- A cable holder stands with its inner side on a hot block. This part supports its outer side on the oven's painted steel top, so that the holder lies level.
- Datum: the middle of the part's lower face, on the oven's top.
- Above it, at z = 12, is the underside of a 12 mm phenolic laminate board, 260 mm long. The board's outer edge is 8 mm from the datum line.
- The board has three M3 threads, 5.8 mm deep, on the datum line at y = 0 and ±100.
- The holder is set down and lifted off at every cure. Nothing metal may touch the paint.
- A hand may press on the board with 50 N. Heat should not pass to the oven's top.
- Needed: 800 a year.

The gap fixes the height at 12 mm, which is also the thickness of the laminate board above. The ledge can therefore be a strip sawn from the same sheet, then milled to length. Phenolic laminate also conducts little heat and puts no metal on the paint.

It is 16 mm wide, flush with the board's outer edge, and runs the full 260 mm, so a press near either end is still supported. Spread over that face, 50 N is a negligible pressure.

Three 3.4 mm holes take M3 x 10 socket screws from below. Counterbores, 6 mm in diameter and 7 mm deep, sink the 3 mm heads by 4 mm, well clear of the oven's top. The 5 mm of laminate left under each head lets the screw reach 5 mm into the board, inside its 5.8 mm of thread.

The model, in OpenSCAD:

```openscad
// Ledge.

$fn = 96;

CLEAR_3 = 3.4;  // ISO 273 clearance hole
BLOCK_L = 260;
LEDGE_W = 16;
LEDGE_H = 12;
LEDGE_BORE = 6;
LEDGE_BORE_DEEP = 7;
LEDGE_SCREWS = [-100, 0, 100];  // along y
eps = 0.01;

module ledge() {
    difference() {
        translate([-LEDGE_W / 2, -BLOCK_L / 2, 0])
            cube([LEDGE_W, BLOCK_L, LEDGE_H]);
        for (y = LEDGE_SCREWS)
            translate([0, y, -eps]) {
                cylinder(d = CLEAR_3, h = LEDGE_H + 2 * eps);
                cylinder(d = LEDGE_BORE, h = LEDGE_BORE_DEEP + eps);
            }
    }
}

ledge();
```
